Ahead of its front beam, a small kart's tube frame needs a closed floor that also carries a steering servo.

Coordinates are from the middle of the rear axle, x right and y forward:

- Beam: 25 mm tube at y = 698, its middle 8.5 mm below the floor's top face.
- Side tubes: 19 mm, resting on the floor, with their middles at x = ±157 at y = 708 and ±134 at y = 802.
- Front tube: 19 mm, an arc of 480 mm radius through (0, 821).
- Servo mount: M4 screws from below at (53, 720) and (99, 720). The servo pushes sideways with up to 240 N, 36 mm above the floor, at full lock.
- Dry surroundings; quantity one a year.

The servo decides the sheet here. Its 240 N at 36 mm height makes 8.6 N·m, which the two screws, 46 mm apart, take as about 190 N up and down. They sit only 12 mm from the rear edge, and that edge is welded to the beam, so 1.2 mm steel carries them without a doubler. The panel is barely 116 mm deep and held all round, so I leave it flat, without ribs.

It is laser cut, because the front edge is a true arc. That edge and the sides reach about 3 mm past the middles of the tubes, which rest on the sheet and are welded to it. Each side is one straight cut: over 100 mm the side tube bends away by less than half a millimetre. The rear edge stays 10.3 mm from the beam's middle, where the round flank leaves just enough room.

The model, in build123d:

```python
"""Nose pan."""

from collections import namedtuple
from math import sqrt
from build123d import *

LEFT, RIGHT = SIDES = (-1, 1)
CLEAR = {3: 3.4, 4: 4.5, 5: 5.5, 6: 6.6}  # clearance holes, ISO 273
FRAME_Z = 88
TUBE_D = 19
SIDE_X, SIDE_WIDEST_Y, SIDE_R = 226, 90, 2800
NOSE_Y = 802
FRONT_R = 480
BEAM_Y = 698
PAN_Z = FRAME_Z - TUBE_D / 2
PAN_T = 1.2
PAN_LAP = 3
PAN_BEAM_GAP = 10.3
SERVO_AT = {LEFT: (-73, 691, -13), RIGHT: (61, 734, 0)}  # the shaft's foot and the yaw
MOUNT_SCREWS = {LEFT: ((-8, -36), (38, -36)), RIGHT: ((-8, -14), (38, -14))}
SHROUD_FOOT_SCREW = (30, 584)
THROTTLE_AT = (-96, 571)
ADAPTER_SCREWS = ((-19, -12), (19, 8))
BOX_Y = 494
FOOT_X = 47
FOOT_Y = 35
CONVERTER_AT = (-73, 495)
CONVERTER_HOLES = ((-26, 5), (26, -9))


def on_side(y, side=RIGHT):
    """The middle of a side tube at y, in the frame's plane."""
    return Vector(side * (SIDE_X - SIDE_R + sqrt(SIDE_R**2 - (y - SIDE_WIDEST_Y) ** 2)), y)


Bow = namedtuple("Bow", "y radius way")  # an arc across the kart: its centre's y, and 1 if it bulges forward
FRONT_BOW = Bow(NOSE_Y - sqrt(FRONT_R**2 - on_side(NOSE_Y).X ** 2), FRONT_R, 1)


def on_bow(bow, x):
    return Vector(x, bow.y + bow.way * sqrt(bow.radius**2 - x**2))


THROTTLE = Pos(*THROTTLE_AT, PAN_Z)
SADDLE = Pos(0, BOX_Y, PAN_Z)


def mount(side):
    x, y, yaw = SERVO_AT[side]
    return Pos(x, y, PAN_Z) * Rot(0, 0, yaw)


def grid(width, length, x=0, y=0):
    return [(x + i * width / 2, y + j * length / 2) for i in SIDES for j in SIDES]


SADDLE_FEET = grid(2 * FOOT_X, 2 * FOOT_Y)
MOUNT_BOLTS = [mount(side) * Pos(side * x, y) for side in SIDES for x, y in MOUNT_SCREWS[side]]
FOOT_BOLTS = [*(SADDLE * Pos(*at) for at in SADDLE_FEET), *(THROTTLE * Pos(*at) for at in ADAPTER_SCREWS), *(Pos(*CONVERTER_AT, PAN_Z) * Pos(*at) for at in CONVERTER_HOLES)]
SHROUD_FEET = [(side * SHROUD_FOOT_SCREW[0], SHROUD_FOOT_SCREW[1]) for side in SIDES]
PAN_HOLES = [
    *((place.position.X, place.position.Y, CLEAR[4]) for place in MOUNT_BOLTS + FOOT_BOLTS),
    *((x, y, CLEAR[4]) for x, y in SHROUD_FEET),
]

rear = BEAM_Y + PAN_BEAM_GAP
edge = FRONT_BOW._replace(radius=FRONT_R + PAN_LAP)
corners = (on_side(rear).X + PAN_LAP, rear), on_bow(edge, on_side(NOSE_Y).X + PAN_LAP - 1)
with BuildPart() as part:
    with BuildSketch(Plane.XY.offset(-PAN_T)):
        with BuildLine():
            Polyline(on_bow(edge, -corners[1].X), (-corners[0][0], rear), *corners)
            ThreePointArc(corners[1], on_bow(edge, 0), on_bow(edge, -corners[1].X))
        make_face()
        with Locations([(x, y) for x, y, _ in PAN_HOLES if y > BEAM_Y]):
            Circle(CLEAR[4] / 2, mode=Mode.SUBTRACT)
    extrude(amount=PAN_T, dir=(0, 0, 1))

result = part.part
```
